- Lines up a floating electrical plug as a battery tray rolls home; two pins per tray.
- Datum: the outer face of the tray's 6 mm end plate, which has a 12 mm hole for each pin.
- With the tray home, the plug's carrier plate stands 104 to 110 mm from the datum. It has a 20.5 mm hole for one pin and a slot of that width for the other.
- Behind it a fixed plate, 130 to 136 mm out, has 32 mm holes. Beyond that there is free room to 200 mm.
- The electrical contacts first touch 21 mm before home. The carrier must be in line by then.
- It may start 5 mm off line. Pushing it over takes about 200 N.
- 40 a year, in a dusty bay.

Length is what matters. The full diameter must be inside the carrier before the contacts touch, so it has to reach beyond 104 + 21 = 125 mm. The pin is 160 mm long with a 20 mm cone, so its full diameter reaches 140 mm and enters 36 mm before home. That is 15 mm of travel ahead of the contacts.

The cone narrows from 20 to 10 mm. In a 20.5 mm hole its tip finds its way from 5.25 mm off line.

At the tip, 200 N makes 32 N m at the plate. The stub alone would see 193 MPa, and the shoulder takes part of that, so S235 bright bar will do. Its drawn surface needs no turning. Only the cone and an 11.9 mm stub are turned. The stub is 5 mm long in the 6 mm plate, which leaves a recess for the weld.

The model, in CadQuery:

```python
"""Guide pin."""

import cadquery as cq

GUIDE_PIN = (20, 160)
GUIDE_TIP = (10, 20)
GUIDE_STUB = (12, 5)


def turned(*profile):
    """A profile of (radius, z), revolved about z."""
    return cq.Workplane("XZ").polyline(profile).close().revolve(360, (0, 0), (0, 1))


def guide_pin_profile():
    r, length, stub = GUIDE_PIN[0] / 2, GUIDE_PIN[1], GUIDE_STUB[0] / 2 - 0.05
    return [(stub - 0.5, -GUIDE_STUB[1]), (stub, 0.5 - GUIDE_STUB[1]), (stub, 0), (r, 0), (r, length - GUIDE_TIP[1]), (GUIDE_TIP[0] / 2, length)]


result = turned((0, -GUIDE_STUB[1]), *guide_pin_profile(), (0, GUIDE_PIN[1]))
```
